This pin carries one swinging finger of an air gripper. Heights are from the floor of its blind 5 mm hole in an aluminium body. A 3 mm hole runs on through the floor to the underside, for a punch to knock the pin out.

- Lower cheek: up to 8 mm. Upper cheek: 22 to 31 mm, where the outer face is; nothing may stand proud of it.
- Between them, the finger's brass bush, 5.00 mm bore with a 0.3 mm chamfer.
- An M3 set screw with a flat point comes in from the side at 3.5 mm.

At assembly the pin drops in from above, and the bush may then be 0.9 mm off line. The finger loads it with 200 N, at worst 400 N, and swings 20° at 180 cycles a minute. The pin must come out again for service. We need 4,000 a year.

The bush swings on this pin all its life, so the surface has to be hard and smooth: 100Cr6 bar, sawn, turned at the ends, hardened through and ground centreless to 4.97 mm. That leaves 0.03 mm of play in the bush.

Strength is ample. Even with 400 N at the middle of the 14 mm gap, bending stays under 120 MPa.

The length of 29 mm fills most of both cheeks and ends 2 mm below the outer face. The foot has a 0.7 mm chamfer; with the bush's 0.3 mm it catches a bush 0.9 mm off line and pulls it true. The top is crowned by 0.8 mm.

A groove 4.2 mm in diameter and 3.4 mm wide, centred 3.5 mm from the foot, takes the set screw. It holds the pin endways, and any mark from the screw stays below the ground surface, so the pin can still be knocked out from below, through the 3 mm hole in the floor, once the screw is backed off.

The model, in FreeCAD:

```python
"""Pivot pin."""

import math

import FreeCAD as App
import Part
from FreeCAD import Vector

BODY_T = 32
SLOT_H = 14
PIVOT_D = 5
PIVOT_DEPTH = 31
LOCK_Z = -(BODY_T + SLOT_H) / 4  # set screws in the middle of the lower cheek
PIN_D, PIN_CROWN = PIVOT_D - 0.03, 0.8
PIN_L, PIN_LEAD = 29, 0.7
CROWN_R = ((PIN_D / 2) ** 2 + PIN_CROWN**2) / (2 * PIN_CROWN)
NECK_D, NECK_W = 4.2, 3.4  # groove for the set screw
PIN_FOOT = BODY_T / 2 - PIVOT_DEPTH
NECK_Z = LOCK_Z - PIN_FOOT

top = Vector(0, 0, PIN_L)
shoulder = Vector(PIN_D / 2, 0, PIN_L - PIN_CROWN)
outline = Part.makePolygon([
    top,
    Vector(0, 0, 0),
    Vector(PIN_D / 2 - PIN_LEAD, 0, 0),
    Vector(PIN_D / 2, 0, PIN_LEAD),
    Vector(PIN_D / 2, 0, NECK_Z - NECK_W / 2),
    Vector(NECK_D / 2, 0, NECK_Z - NECK_W / 2),
    Vector(NECK_D / 2, 0, NECK_Z + NECK_W / 2),
    Vector(PIN_D / 2, 0, NECK_Z + NECK_W / 2),
    shoulder,
])
half = math.asin(PIN_D / 2 / CROWN_R) / 2
crown_mid = Vector(CROWN_R * math.sin(half), 0, PIN_L - CROWN_R + CROWN_R * math.cos(half))
crown = Part.Arc(shoulder, crown_mid, top).toShape()

profile = Part.Face(Part.Wire(outline.Edges + [crown]))
pin = profile.revolve(Vector(0, 0, 0), Vector(0, 0, 1), 360)

result = pin
Part.show(result)
```
